A small site crane turns on headed pins, most of 25 mm and one of 20 mm diameter, and each needs a part that stops it from sliding out and from turning in its plates. The pin's plain end lies flush with the outer plate and has an M10 thread 20 mm deep; the plate, 6 mm thick or more, has an M6 hole 30 mm from the pin's axis. The most heavily loaded pin carries 48 kN in greased bronze bushes, whose friction tries to turn it with about 60 N m. It lives outdoors, must come off with ordinary spanners, and 420 are needed a year.

One flat part can do both jobs if it is bolted to the pin and to the plate. I laser-cut it from 4 mm S235 and zinc it. A 40 mm disc covers the 25 mm pin hole by 7.5 mm all round, so the pin can't be drawn through toward its head. An arm 20 mm wide reaches to the M6 bolt. Only the M10 bolt's clamping, helped by the pin's friction in its plates, keeps the pin from turning in the keeper. If all 60 N m reach the M6 bolt, they make 2 kN at 30 mm, and it presses on 6 × 4 mm of steel with about 83 MPa, which mild steel takes. The holes are 11 and 6.6 mm, so the keeper goes on without fitting. With 4 mm under its head, an M6 x 10 bolt ends flush with the back of a 6 mm plate. The part is symmetrical, so it fits either way up, and one piece serves every pin.

The part in CadQuery (millimetres):

```python
"""Pin keeper."""

import cadquery as cq

CLEAR = {3: 3.4, 4: 4.5, 5: 5.5, 6: 6.6, 8: 9, 10: 11, 12: 13.5, 16: 17.5, 20: 22}
KEEPER_T, KEEPER_R, KEEPER_ARM = 4, 20, 30


def make_pin_keeper():
    arm = (
        cq.Workplane("XY")
        .center(KEEPER_ARM / 2, 0)
        .slot2D(KEEPER_ARM + 20, 20)
        .extrude(KEEPER_T)
    )
    return (
        cq.Workplane("XY")
        .circle(KEEPER_R)
        .extrude(KEEPER_T)
        .union(arm)
        .faces(">Z")
        .workplane(origin=(0, 0, 0))
        .hole(CLEAR[10])
        .faces(">Z")
        .workplane(origin=(KEEPER_ARM, 0, 0))
        .hole(CLEAR[6])
    )


result = make_pin_keeper()
```
